The servo's last gear and its horn spline, 0.69 N m at stall with 69 N sideways on the horn. It swings 105 degrees each way. In mm, from the wheel's underside:

- Pinion: 10 teeth, module 0.3, 25 degrees, shift +0.35, 6 away, up to 3.4; ratio 3:1.
- Bearing: 6 x 2.5 from 3.5, put on from above; its inner ring is 6.9 across.
- O-ring 5 x 0.6, in a housing groove from 6.2 to 7.2; exit hole 5.3 across, up to 7.5.
- Horn: 25-tooth spline, 4.9 across, from 7.5 to 10.7, with an M2.5 screw.
- From below, a sensor shaft with a 3.012 head enters 4 deep, exactly in line with the bearing. A 1.5 x 4 stop peg stands out 1.5 at radius 2.9, opposite the pinion at neutral.

Water reaches the horn screw but must get no further. 30,000 a year.

Everything above the wheel steps down towards the spline, from 6.8 to 6 to 5 mm, so that bearing and O-ring go on from the top. The 6.8 mm hub bears on the bearing's inner ring only.

The blank is metal-injection-moulded in 420 stainless and brings its spline with it, which saves cutting one at this number. The 30-tooth wheel is hobbed for accuracy. Its roots are 8.0 mm across, so the hob runs clear over the hub. After hardening, the bearing's journal and the shaft's 3 mm socket are ground in one holding, which keeps them in line.

Socket and screw hole are both blind, with 2.1 mm of steel between them, so no water passes along the screw. The peg's hole is 2.5 mm deep and leaves 0.37 mm to the tooth roots; the teeth there never meet the pinion. At the spline the stall torque gives about 50 MPa round the thread.

The model, in CadQuery:

```python
"""Output gear."""

from math import acos, atan2, cos, degrees, hypot, pi, radians, sin, tan
import cadquery as cq

LEAD_IN = 0.1
FINE = 0.05


class Gear:
    def __init__(self, module, teeth, shift, outside, backlash, pressure_angle=20, dedendum=1.25):
        self.module = module
        self.teeth = teeth
        self.shift = shift
        self.outside = outside
        self.backlash = backlash  # off this gear's teeth
        self.pressure_angle = pressure_angle
        self.dedendum = dedendum  # in modules


OUTPUT_WHEEL = Gear(0.3, 30, -0.35, 9.39, 0.01, 25)
FIRST_FACE, SECOND_FACE, THIRD_FACE, OUTPUT_FACE = 0.7, 1, 1.45, 3.4
WHEEL_GAP = 0.2
END_PLAY = 0.1
DECK, THRUST_PAD_H = 16.75, 0.1
FIRST_Z = DECK + THRUST_PAD_H
SECOND_Z = FIRST_Z + FIRST_FACE + WHEEL_GAP
THIRD_Z = SECOND_Z + SECOND_FACE + WHEEL_GAP
OUTPUT_Z = THIRD_Z + THIRD_FACE + WHEEL_GAP
CEILING = OUTPUT_Z + OUTPUT_FACE + END_PLAY


class Bearing:
    def __init__(self, bore, outside, width, inner_ring):
        self.bore = bore
        self.outside = outside
        self.width = width
        self.inner_ring = inner_ring


UPPER_BEARING, UPPER_BEARING_Z = Bearing(6, 10, 2.5, 6.9), CEILING
BEARING_FIT = 0.002
JOURNAL_D = UPPER_BEARING.bore + BEARING_FIT
SEAL_LAND_D = 5
SHAFT_GLAND_FROM = 26.9
SHAFT_GLAND_TOP = 27.8
SPLINE, SPLINE_TOP, SPLINE_CHAMFER = Gear(0.2, 25, -0.55, 4.9, 0.015, 30, 1.1), 31.3, 0.35
HORN_SCREW_D, HORN_SCREW_PITCH, HORN_TAP_DEPTH, HORN_DRILL_DEPTH, HORN_MOUTH_D = 2.5, 0.45, 3.8, 4.6, 2.8
HUB_D, HUB_TOP = 6.8, UPPER_BEARING_Z - OUTPUT_Z  # the hub bears on the bearing's inner ring
JOURNAL_TOP, SPLINE_FROM, OUTPUT_L = SHAFT_GLAND_FROM - OUTPUT_Z, SHAFT_GLAND_TOP + FINE - OUTPUT_Z, SPLINE_TOP - OUTPUT_Z
SOCKET_D = 3
SOCKET_DEPTH = 4
PEG_D = 1.5
PEG_DEPTH = 2.5
PEG_RADIUS = 2.9
PEG_GRIP = 0.005
OUTPUT_HOLES = [(0, SOCKET_D, SOCKET_DEPTH), (PEG_RADIUS, PEG_D - PEG_GRIP, PEG_DEPTH)]


def polar(r, angle):
    return r * cos(radians(angle)), r * sin(radians(angle))


def root_radius(gear):
    return gear.module * (gear.teeth / 2 + gear.shift - gear.dedendum)


def base_radius(gear):
    return gear.module * gear.teeth / 2 * cos(radians(gear.pressure_angle))


def tooth_thickness(gear):
    return gear.module * (pi / 2 + 2 * gear.shift * tan(radians(gear.pressure_angle))) - gear.backlash


def half_tooth(gear, r):
    """Half the angle that a tooth spans at radius r."""
    alpha, here = radians(gear.pressure_angle), acos(min(base_radius(gear) / r, 1))
    return degrees(tooth_thickness(gear) / (gear.module * gear.teeth) + tan(alpha) - alpha - tan(here) + here)


def root_curve(gear, steps=6):
    """(radius, angle from the tooth's middle) along the root that a full-radius hob leaves, from the foot of the flank to the middle of the gap."""
    alpha, r = radians(gear.pressure_angle), gear.module * gear.teeth / 2
    depth = r - root_radius(gear)
    nose = ((pi * gear.module - tooth_thickness(gear)) / 2 - depth * tan(alpha)) * cos(alpha) / (1 - sin(alpha))
    points = []
    for normal in (alpha + (pi / 2 - alpha) * (k / steps) ** 1.5 for k in range(steps + 1)):
        reach, rolled = (depth - nose) / sin(normal) + nose, (depth - nose) / tan(normal) / r
        across, out = reach * cos(normal), r - reach * sin(normal)
        points.append((hypot(across, out), 180 / gear.teeth - degrees(atan2(across, out) - rolled)))
    return points


def toothed_outline(gear):
    """Involute teeth with fully rounded roots, the first centred on +X."""
    tip, pitch, root = gear.outside / 2, 360 / gear.teeth, root_curve(gear)
    foot = root[0][0]
    flank = [(r, half_tooth(gear, r)) for r in (foot + (tip - foot) * (k / 6) ** 1.5 for k in range(7))]
    land = flank[-1][1]
    outline = cq.Workplane("XY").moveTo(*polar(foot, -flank[0][1]))
    for middle in (k * pitch for k in range(gear.teeth)):
        gap = [polar(r, middle + angle) for r, angle in root[1:]]
        gap += [polar(r, middle + pitch - angle) for r, angle in root[-2::-1]]
        outline = (
            outline
            .spline([polar(r, middle - half) for r, half in flank[1:]], includeCurrent=True)
            .threePointArc(polar(tip, middle), polar(tip, middle + land))
            .spline([polar(r, middle + half) for r, half in flank[-2::-1]], includeCurrent=True)
            .spline(gap, includeCurrent=True)
        )
    return outline.close()


def round_piece(*points):
    """A round piece from its (radius, height) outline."""
    return cq.Workplane("XZ").polyline(points).close().revolve(360, (0, 0), (0, 1))


def output_shank():
    """Hub, bearing journal, seal land and spline; bearing and O-ring go on over the spline."""
    journal, land, clear = JOURNAL_D / 2, SEAL_LAND_D / 2, SPLINE.outside / 2 + LEAD_IN
    return (
        toothed_outline(SPLINE).extrude(OUTPUT_L)
        .intersect(round_piece((0, 0), (clear, 0), (clear, OUTPUT_L - SPLINE_CHAMFER - LEAD_IN),
                               (clear - SPLINE_CHAMFER - LEAD_IN, OUTPUT_L), (0, OUTPUT_L)))
        .union(round_piece((0, 0), (HUB_D / 2, 0), (HUB_D / 2, HUB_TOP), (journal, HUB_TOP), (journal, JOURNAL_TOP - FINE), (journal - FINE, JOURNAL_TOP), (land, JOURNAL_TOP),
                           (land, SPLINE_FROM - FINE / 2), (land - FINE / 2, SPLINE_FROM), (0, SPLINE_FROM)))
    )


gear = output_shank().union(toothed_outline(OUTPUT_WHEEL).extrude(OUTPUT_FACE))

# Socket for the sensor shaft, blind so that no water passes the horn screw; the peg's hole lies under a tooth that never meshes
for x, diameter, depth in OUTPUT_HOLES:
    r = diameter / 2
    bore = round_piece((0, 0), (r + LEAD_IN, 0), (r, LEAD_IN), (r, depth), (0, depth))
    gear = gear.cut(bore.translate((x, 0, 0)))

result = (
    gear
    .faces(">Z").workplane(origin=(0, 0, 0))
    .cskHole(HORN_SCREW_D, HORN_MOUTH_D, 90, HORN_TAP_DEPTH)
    .faces(">Z").workplane(origin=(0, 0, 0))
    .hole(HORN_SCREW_D - HORN_SCREW_PITCH, HORN_DRILL_DEPTH)
)
```
